- Seals a spray tank's screw cap against the neck while a drone tilts and jolts.
- Datum: the cap's inner ledge, which presses on the ring. The ledge runs from 83.5 to 87.6 mm in diameter.
- The neck's lip faces it, between 82.4 and 87.1 mm, 2 mm away when the cap is shut.
- The cap's bore round the ring is 87.7 mm.
- It must stay in the cap when the cap comes off, and seal with hand torque.
- The cap turns on the lip as it closes.
- Only the liquid's own head acts on it, as the tank breathes.
- Spray residue and water.
- 4,000 a year, plus spares.

Hand torque on a ring this large gives little pressure, so the gasket must be soft. I choose a soft closed-cell FKM sponge, which yields easily and doesn't soak up water. EPDM foam would do both for less money, but the oils and solvents in many crop sprays swell and soften it. FKM resists most of them, and is the rubber of the tank's other seals. The sponge is 3 mm thick and is squeezed to the 2 mm gap, a third of its height, so it also follows a lip that isn't quite flat. The threads of cap and neck both end where that gap is reached, so a harder turn jams them within about 0.2 mm and doesn't crush the foam.

The outside is 88.2 mm, 0.5 mm more than the cap's bore. That light press centres the ring, but on foam it grips with only about 0.1 N, so a lip sticky with residue would pull the ring out of the cap. The sheet therefore has an adhesive back, of an acrylic that holds on the cap's polypropylene and bears splashes of oil and solvent, and the ring is stuck to the ledge. Even at a cautious 0.05 N/mm², the ledge's 550 mm² hold it with over 25 N. The inside is 80 mm, which reaches past the inner edges of both ledge and lip. The whole overlap of the two therefore seals, even if the ring sits slightly off centre.

A flat ring needs only a steel-rule die and adhesive-backed sheet, and a mechanic can replace it by hand: the old ring is peeled off, the ledge wiped clean and the new ring pressed on.

The part in FreeCAD (millimetres):

```python
"""Cap gasket of closed-cell FKM sponge, drawn unsqueezed. z = 0 is the neck's foot; the ring's top, at z = 19, has the adhesive back and is stuck to the cap's ledge."""

import FreeCAD as App
import Part
from FreeCAD import Vector

NECK_H = 19
NECK_CORE = 87.9
GASKET_T = 3

GASKET = (80, NECK_CORE + 0.3)
bore, outside = GASKET
foot = Vector(0, 0, NECK_H - GASKET_T)

piece = Part.makeCylinder(outside / 2, GASKET_T, foot).cut(Part.makeCylinder(bore / 2, GASKET_T, foot))

result = piece
Part.show(result)
```
